- Presses the six slit brass fingers of a charging socket on a 9 mm pin that carries 32 A.
- Seat: a groove round the finger tips. With a pin in, its root is 10.5 mm across. It is 2.8 mm wide, and its middle lies 2.2 mm behind the socket's front end.
- The tips beside the groove are 11 mm across; the part has to pass over them once, at assembly.
- The surrounding plastic chamber is 12.0 mm across.
- Aim: about 6 N on each finger, and 4 N on a pin worn by 0.1 mm.
- Outdoors, with the socket at up to 100 °C, for 10,000 matings.
- Yearly need: 40,000.

A single split ring would leave the finger at its opening unpressed. I fit a close coil of four turns instead, so every finger lies under several strands. The wire is hard stainless 301, which keeps its force at 100 °C and does not rust.

With 0.5 mm wire the four turns take 2.6 mm of the 2.8 mm groove. The outside is 11.5 mm, 0.25 mm a side clear of the chamber.

The coil is wound to a free bore of 9.5 mm and sits stretched to 10.5. Stretching unwinds it a little, so it is wound with 4 x 5.5 / 5.0 = 4.4 turns to sit with four. Its mean radius grows from 5.0 to 5.5 mm, so the bending stress is 190,000 x 0.25 x (1/5.0 - 1/5.5) = about 860 MPa, which hard spring wire bears. The 6 N a finger is an estimate, to be measured on the finished socket.

It goes on over a cone, and the soft fingers give way as it passes.

The model, in CadQuery:

```python
"""Power socket spring, drawn as it sits in its groove with a pin in the socket.

z = 0 is the back of the socket's collar; the socket's front end is at z = 30.5.
"""

import cadquery as cq

d, length = 11, 24.5
wire, turns = 0.5, 4  # wound smaller than its groove: each finger presses with 6 N, and 4 N on a pin worn by 0.1
COLLAR_L = 6
COIL_GROOVE_W, COIL_LIP, COIL_GAP = 2.8, 0.8, 0.02


def coil_groove(d, length, wire):
    """Root diameter and middle of the groove round a socket's tips."""
    return d - wire, COLLAR_L + length - COIL_LIP - COIL_GROOVE_W / 2


root, middle = coil_groove(d, length, wire)
pitch = wire + COIL_GAP
helix = cq.Wire.makeHelix(
    pitch,
    pitch * turns,
    (root + wire) / 2,
    center=cq.Vector(0, 0, middle - pitch * turns / 2),
)

result = (
    cq.Workplane(cq.Plane(origin=helix.startPoint(), xDir=(1, 0, 0), normal=helix.tangentAt(0)))
    .circle(wire / 2)
    .sweep(cq.Workplane(obj=helix), isFrenet=True)
)
```
